We need an insulator that carries a high-voltage anode inside an ion pump. Two stand below each anode and two above it.

Take the floor of the metal cup in which the insulator stands as datum. The floor has a 4 mm hole, 4 mm deep and open at its far end. The cup is 12 mm wide inside and its rim is 6 mm up. The anode's strap begins at 10.5 mm, is 1 mm thick and has a 4 mm hole. Tubes behind the strap leave 3.4 mm of depth from its near face. Above the anode there is 0.8 mm of extra end play, which the bake uses up in part; the insulator must not drop out of either hole.

The anode weighs about 0.25 kg and is at 7 kV. Titanium vapour drifts about, and the cup must be able to shade the insulator's foot. Ultra-high vacuum, baked at 300 °C. Annual quantity: 2,400.

The part must insulate 7 kV, bear heat and give off no gas, so it is unglazed alumina. At 2,400 a year it is pressed and fired. That rules out threads, and fired sizes vary, so it locates by loose pegs.

The body is 10.5 mm long, to fill the space from cup floor to strap. Its surface then sees 7000 / 10.5 = 670 V per mm while it is clean. In time titanium coats what stands above the cup's rim, and at most the 6 mm below the rim are left to hold the 7 kV: 7000 / 6 = 1,170 V per mm or more. A diameter of 8 mm gives a firm shoulder round the 4 mm holes and leaves 2 mm to the cup all round, so the cup's wall can shade the foot without touching it.

Both pegs are 3.8 mm across, 0.2 mm under their holes. The cup's peg is 4 mm long and still sits 3.2 mm deep when all the end play is on its side. The anode's peg is 3 mm long: it passes the strap and stops short of the tubes. The peg ends have 0.3 mm chamfers to help them in.

The model, in build123d:

```python
"""Standoff."""

from build123d import *

PLAY, EDGE_BREAK = 0.2, 0.3
STANDOFF_D = 8
STANDOFF_L = 10.5
PEG_D, SHIELD_PEG, ANODE_PEG = 4, 4, 3
ABOVE = (Align.CENTER, Align.CENTER, Align.MIN)

with BuildPart() as part:
    Cylinder(STANDOFF_D / 2, STANDOFF_L, align=ABOVE)
    with Locations((0, 0, -SHIELD_PEG)):
        Cylinder((PEG_D - PLAY) / 2, SHIELD_PEG + STANDOFF_L + ANODE_PEG, align=ABOVE)
    chamfer(part.edges().filter_by(GeomType.CIRCLE).sort_by(Axis.Z)[::5], EDGE_BREAK)

result = part.part
```
